Dusty air in a robot vacuum crosses from a fixed wall into a removable bin, and this part closes the joint round the airway. Measured from the airway's centre, the opening is 60 × 15 mm with 2 mm corner radii; round it the wall has a recess of 64.2 × 19.2 mm, and the bin's flat face stops about 1.9 mm from the recess's floor, arriving square-on each time. The fan can pull up to 5,000 Pa, a light hand latch has to hold the bin against whatever pushes it back, the bin comes out several times a week, and 60,000 robots are built a year.

The light latch decides this one: the seal has to be very soft, and a little leakage matters less than a bin that won't close. A frame of soft open-cell foam does that, and since it is flat, a steel-rule die cuts it from sheet in one stroke.

The inside matches the airway exactly, 60 × 15 mm, so no edge stands in the dust stream. The frame is 1.8 mm wide, giving 63.6 × 18.6 mm outside and leaving 0.3 mm to the recess on every side, for easy placing and for the foam to spread. An adhesive back holds it to the recess's floor, so that it stays there when the bin comes out.

It is 2.5 mm thick when free. In the 1.9 mm gap that is a squeeze of about a quarter, enough to follow a slightly leaning bin face. The bin meets it square-on, so nothing rubs along the foam and it needs no skin.

CAD program (OpenSCAD, mm):

```openscad
// Throat seal.
//
// x runs across the airway and y up, with the airway's centre at (0, 31.5); z runs from the recess's floor toward the bin.

$fn = 96;

THROAT_X = 30;
THROAT_Z = [24, 39];
THROAT_R = 2;
BAY_SEAL = 2.5;
SEAL_WIDE = 1.8;

eps = 0.01;

module rectangle(x0, x1, y0, y1, r = 0) {
    offset(r = r)
        translate([x0 + r, y0 + r])
            square([x1 - x0 - 2 * r, y1 - y0 - 2 * r]);
}

module throat(grown = 0) {
    rectangle(-THROAT_X - grown, THROAT_X + grown,
              THROAT_Z[0] - grown, THROAT_Z[1] + grown,
              THROAT_R + grown);
}

difference() {
    linear_extrude(BAY_SEAL)
        throat(SEAL_WIDE);
    translate([0, 0, -eps])
        linear_extrude(BAY_SEAL + 2 * eps)
            throat();
}
```
